Please design the upright for the corners of the dock's welded base frame. It carries the dock down to a jack screw and ties the rails together.

Heights are from the top of the foot plate, which is welded under the post. The jack's thread is 37.5 mm in from both outer faces.
- Lower rails: 50 × 50, centred at 35.
- Middle: on the end, a 50 × 50 rail centred at 563; on the side, a bearer 100 wide and 75 high with its top at 614.
- Upper rails: 25 × 60, tops at 878. A 3 mm cap plate finishes level with them.
- An 8 mm plate for a cover's shaft bearing is welded to the inner side that faces along the end, 42 to 50 mm in from the end face, from 60 to 268.

All rails lie flush with the outer faces and are cut to suit the post. Wall sheets screw to both outer faces with M6, 61 mm from the outer corner, at 35, 563 and 838.

With its aircraft the dock may weigh up to 850 kg; on uneven ground two posts carry it all. It stands outdoors. We need 48 a year.

On two posts, each carries 850 × 9.81 / 2 = 4.2 kN. A square tube of 75 × 75 × 3 in S235 has about 850 mm² of section, so the stress is about 5 MPa. Load does not set the size; the joints do.

The width of 75 centres the tube on the jack, and it gives the wall screws at 61 mm a flat to sit on. The length is 875, which leaves 3 mm for the cap.

Three millimetres of wall would hold only three turns of an M6 thread. Each outer face therefore has three 9 mm holes for rivet nuts. They are drilled from templates once the frame is welded, so weld distortion does not shift them against the walls. The tube is sawn square, and powder coated with the frame.

The model, in CadQuery:

```python
"""Corner post."""

import cadquery as cq

RIVET_NUT = {6: (9, 14), 12: (16, 22)}  # hole, length
FRAME_X = 985
FRAME_TOP = 1100
POST = (75, 75, 3)
POST_BOTTOM = 222
SILL_Z = 257
WAIST_Z = 785
CAP_T = 3
WALL_PITCH = 231
TOP_ROW = 1060
POST_SCREW = FRAME_X - 4 * WALL_PITCH


def rounded_bar(w, r, length):
    """A square bar with a radius at each corner."""
    return cq.Workplane("XY").rect(w, w).extrude(length).edges("|Z").fillet(r)


w, _, wall = POST
length = FRAME_TOP - CAP_T - POST_BOTTOM
rows = [z - POST_BOTTOM for z in (SILL_Z, WAIST_Z, TOP_ROW)]
spots = [(POST_SCREW - w / 2, z) for z in rows]

post = rounded_bar(w, 2 * wall, length).cut(rounded_bar(w - 2 * wall, wall, length))

front_holes = (
    cq.Workplane("XZ")
    .workplane(offset=w / 2 - wall - 1)
    .pushPoints(spots)
    .circle(RIVET_NUT[6][0] / 2)
    .extrude(wall + 1)
)
side_holes = (
    cq.Workplane("YZ")
    .workplane(offset=-w / 2)
    .pushPoints(spots)
    .circle(RIVET_NUT[6][0] / 2)
    .extrude(wall + 1)
)

result = post.cut(front_holes).cut(side_holes)
```
